- Carries the rubber buffer that ends a robot carriage's travel, at one end of its guide rail.
- Datum: the beam's flat top and the rail's centreline. The beam's wall is 6 mm steel. The part's face lies 4 mm behind the rail's end.
- Buffer: 18 mm diameter, 20 mm high, with an M6 stud 10 mm long. Its axis is 40 mm above the beam, pointing along the rail at the carriage.
- Room: 75 mm along the beam, 18 mm to one side of the centreline and 24 mm to the other.
- Load: the drive can press the carriage on the buffer with 1.75 kN.
- It must come off for fitting the carriage's ball blocks.
- 300 a year.

The push acts 40 mm up, so tipping decides the shape: 1,750 x 40 = 70 N m. I put the foot behind the buffer, 50 mm long, and hold it with two M8 screws in line, 21 and 40 mm from the face. Tipping about the far edge, the nearer screw has a 29 mm lever and takes about 2.2 kN, which M8 carries easily.

The screws go in from above through counterbores down to an 11 mm floor, so the stop lifts off once they are out. The body is 20 mm wide and 48 mm high, milled from S235 bar. The buffer's M6 thread runs into the 13.5 mm of metal before the first counterbore. Lower down, the window leaves a web of 13 mm. Even if that web alone took the bending, it would see 1,750 x 28 / 563 = 87 MPa.

The far top corner is cut off at 45 degrees, and a window passes through both sides at the first screw.

CAD program (CadQuery, mm):

```python
"""Traverse stop."""

import cadquery as cq

CLEAR = {3: 3.4, 4: 4.5, 5: 5.5, 6: 6.6, 8: 9, 10: 11, 12: 13.5, 16: 17.5}
SINK = {4: 8.2, 5: 9.5, 6: 11, 8: 15}

STOP_L, STOP_W, STOP_H, STOP_SLOPE, STOP_SCREWS, STOP_FLOOR, STOP_BUFFER_Z = 50, 20, 48, 18, (21, 40), 11, 40
BUFFER = (18, 20, 6, 10)

window = (
    cq.Workplane("XY", origin=(STOP_SCREWS[0], 0, STOP_FLOOR + 1))
    .box(16, STOP_W, 21, centered=(True, True, False))
    .edges("|Y")
    .fillet(4.5)
)

stop = (
    cq.Workplane("XZ")
    .polyline([(0, 0), (STOP_L, 0), (STOP_L, STOP_H - STOP_SLOPE), (STOP_L - STOP_SLOPE, STOP_H), (0, STOP_H)])
    .close()
    .extrude(STOP_W / 2, both=True)
    .cut(window)
    .faces(">Z")
    .workplane(origin=(0, 0, STOP_H))
    .pushPoints([(x, 0) for x in STOP_SCREWS])
    .cboreHole(CLEAR[8], SINK[8], STOP_H - STOP_FLOOR)
)

buffer_hole = cq.Workplane("YZ", origin=(0, 0, STOP_BUFFER_Z)).circle(BUFFER[2] / 2).extrude(STOP_SCREWS[0])
stop = stop.cut(buffer_hole)

result = stop
```
